A pair of these uprights holds the camera of a small racing drone. Datum: y to the rear from the frame's centre, heights from the deck's upper face.

The deck has a slot 3.75 mm long, 2.05 mm wide and 2 mm deep, centred at y = -28.7. A removable cover, 25 mm up, has the same slot but 3.85 mm long. The cover's screws should clamp the upright; no glue. A pillar stands 0.7 mm outside the plate's outer face at y = -26.7.

The camera is 19 mm high and weighs 10 g. Its M2 side screws, near y = -33, sit 9.5 mm ahead of its back and 6 mm behind the front of its body. It tilts by hand from level to 60 degrees up, must clear deck and cover, and needs some fore and aft adjustment and a guard beside the lens. Peak acceleration is 8 g. We need 4,000 a year, at a low price, for dry halls.

The tilt fixes the pivot height. The camera's lower rear corner swings on 13.4 mm and its upper front corner on 11.2 mm, 24.7 mm out of 25. The pivot goes 13.6 mm up, which leaves 0.16 mm at each end.

The slots call for a 2 mm plate. Phenolic laminate is cheap and strong enough, since the camera pulls only 0.010 kg x 80 m/s² = 0.8 N on the pair. It is routed flat.

The pivot is a slot 2.2 mm wide with 3 mm of travel along y. The front edge swells into a rounded nose that reaches 8 mm ahead of the pivot and guards the lens from the side.

A tab at each end, 3.8 mm long and 1.9 mm high, pushes into the deck and slips into the cover. The tab roots are relieved, so the shoulders seat. These are 25.05 mm apart, just over the 25 mm gap, so the cover's screws clamp the plate.

The model, in OpenSCAD:

```openscad
// Camera plate, drawn flat: x is the frame's y, y is the height above the deck and z the thickness.

$fn = 96;

PLATE_T = 2;  // the thin plates of a kit come from one sheet, and the slots are cut to that sheet as measured
M2_CLEAR = 2.2;
POST_L = 25;
TAB_L = 3.8;
TAB_H = 1.9;
TAB_LEAD_IN = 0.3;
UPRIGHT_NIP = 0.05;  // the top screws clamp the uprights' shoulders before the top plate seats on the standoffs
UPRIGHT_H = POST_L + UPRIGHT_NIP;
CUTTER_R = 0.55;  // the least inside radius, just over a 1 mm cutter's; the tab roots are relieved with it
RELIEF_SHIFT = 0.35;  // of a corner relief's centre from both faces
CAMERA_TAB = -28.7;
CAMERA_BACK_Y = -24;
CAMERA_BACK = [[CAMERA_BACK_Y, 0, 0.5], [CAMERA_BACK_Y, UPRIGHT_H, 0.5]];
CAMERA_FRONT = [[-33, UPRIGHT_H, 0.5], [-34, 19, 6], [-42, 10.5, 3], [-34.3, 0, 0.5]];  // lens guard
PIVOT_SLOT = [-33, 13.6];  // M2 side screws of the camera, whose rear corner swings on 13.4 as it tilts to 60 degrees
PIVOT_TRAVEL = 3;
eps = 0.01;

function xy(c) = [c[0], c[1]];
function unit(v) = v / norm(v);

// Points of the arc that rounds corner p, between its neighbours a and b, to radius r.
function corner_arc(a, p, b, r) =
    let (
        u = unit(a - p),
        v = unit(b - p),
        turn = atan2(u[1] * v[0] - u[0] * v[1], -u * v),
        centre = p + unit(u + v) * r / cos(turn / 2),
        start = p + u * r * tan(abs(turn) / 2) - centre,
        from = atan2(start[1], start[0]),
        steps = ceil($fn * abs(turn) / 360)
    )
    [for (i = [0:steps]) centre + r * [cos(from + turn * i / steps), sin(from + turn * i / steps)]];

// A closed outline through corners of [x, y, radius].
module contour(corners) {
    n = len(corners);
    polygon([
        for (i = [0:n - 1])
            each corner_arc(xy(corners[(i + n - 1) % n]), xy(corners[i]), xy(corners[(i + 1) % n]), corners[i][2])
    ]);
}

// A tab that stands on y = 0, with lead-ins at its end.
module tab(width, height) {
    polygon([
        [-width / 2, -eps],
        [width / 2, -eps],
        [width / 2, height - TAB_LEAD_IN],
        [width / 2 - TAB_LEAD_IN, height],
        [-width / 2 + TAB_LEAD_IN, height],
        [-width / 2, height - TAB_LEAD_IN]
    ]);
}

// An upright plate's outline, with a relieved tab for the deck and one for the top plate.
module upright(corners, tab_y) {
    difference() {
        union() {
            contour(corners);
            translate([tab_y, UPRIGHT_H]) tab(TAB_L, TAB_H);
            translate([tab_y, 0]) rotate(180) tab(TAB_L, TAB_H);
        }
        for (side = [-1, 1], y = [-RELIEF_SHIFT, UPRIGHT_H + RELIEF_SHIFT])
            translate([tab_y + side * (TAB_L / 2 + RELIEF_SHIFT), y])
                circle(CUTTER_R);
    }
}

module slot(travel, width) {
    hull()
        for (side = [-1, 1])
            translate([side * travel / 2, 0]) circle(d = width);
}

linear_extrude(PLATE_T)
    difference() {
        upright(concat(CAMERA_BACK, CAMERA_FRONT), CAMERA_TAB);
        translate(PIVOT_SLOT) slot(PIVOT_TRAVEL, M2_CLEAR);
    }
```
